- The patient's lower back leans on this cushion inside an exoskeleton's trunk support.
- It lies on the cloth cover of a larger back pad, at least 138 mm wide to each side here.
- Measured up from the hip axis, the next cushion below ends at 62 mm, and side webbing comes through the back pad at about 290 mm, from 104 mm off the middle.
- Two rows of stitches in the cover run upward from this cushion, 32 mm to each side of the middle.
- Load: up to 1,000 N if the patient slumps.
- Worn for an hour at a time over light clothing, then wiped.
- 100 a year.

Comfort over an hour asks for area, air and no ridge on the spine. I make the cushion 184 mm wide and 160 mm high, from 110 to 270 mm above the hip axis. That keeps clear of the cushion below and the webbing above. Even the full 1,000 N then press with only 1,000 / (184 × 160) = 0.034 N/mm².

Spacer fabric 5 mm thick lets air through. Four upright rows of stitches hold it to the cover, at 32 and 62 mm to each side. The inner pair carries on the cover's own rows, and leaves 64 mm without a seam over the spine.

Corners of 14 mm radius are easy to sew round. The upright rows alone would leave 92 − 62 = 30 mm loose along each side, which can lift and fold under the patient. So each side has a seam 5 mm inside the edge, from the top of the outer row round both corners to its foot; the spine stays free of it. The piece is a plain flat outline, cut from sheet; its stitches come when it is sewn on.

The model, in build123d:

```python
"""Lumbar pad, drawn lying flat: y is the height above the hip axis, and z = 0 lies on the cover."""

from build123d import *

STRAP_T = 5
SEAM_W, SEAM_DEPTH = 1.2, 0.25  # a row of stitches draws the cloth in
CUT = Mode.SUBTRACT


def outline(inset=0, mode=Mode.ADD):
    """The cushion's outline, or a line this far inside it."""
    with Locations((0, sum(LUMBAR_Z) / 2)):
        RectangleRounded(2 * (92 - inset), LUMBAR_Z[1] - LUMBAR_Z[0] - 2 * inset, 14 - inset, mode=mode)


LUMBAR_Z = (110, 270)
LUMBAR_SEAMS = [((x, LUMBAR_Z[0] + 2), (x, LUMBAR_Z[1] - 2)) for x in (-62, -32, 32, 62)]
EDGE_SEAM = 5  # the seam round each side lies this far inside the edge
with BuildPart() as part:
    with BuildSketch():
        outline()
    extrude(amount=STRAP_T)
    with BuildSketch(Plane.XY.offset(STRAP_T)):
        outline(EDGE_SEAM - SEAM_W / 2)
        outline(EDGE_SEAM + SEAM_W / 2, CUT)
        with Locations((0, sum(LUMBAR_Z) / 2)):  # no edge seam between the outer rows, over the spine
            Rectangle(2 * LUMBAR_SEAMS[-1][0][0], LUMBAR_Z[1] - LUMBAR_Z[0], mode=CUT)
        for start, end in LUMBAR_SEAMS:
            SlotCenterPoint((Vector(start) + Vector(end)) / 2, end, SEAM_W)
    extrude(amount=-SEAM_DEPTH, mode=CUT)

result = part.part
```
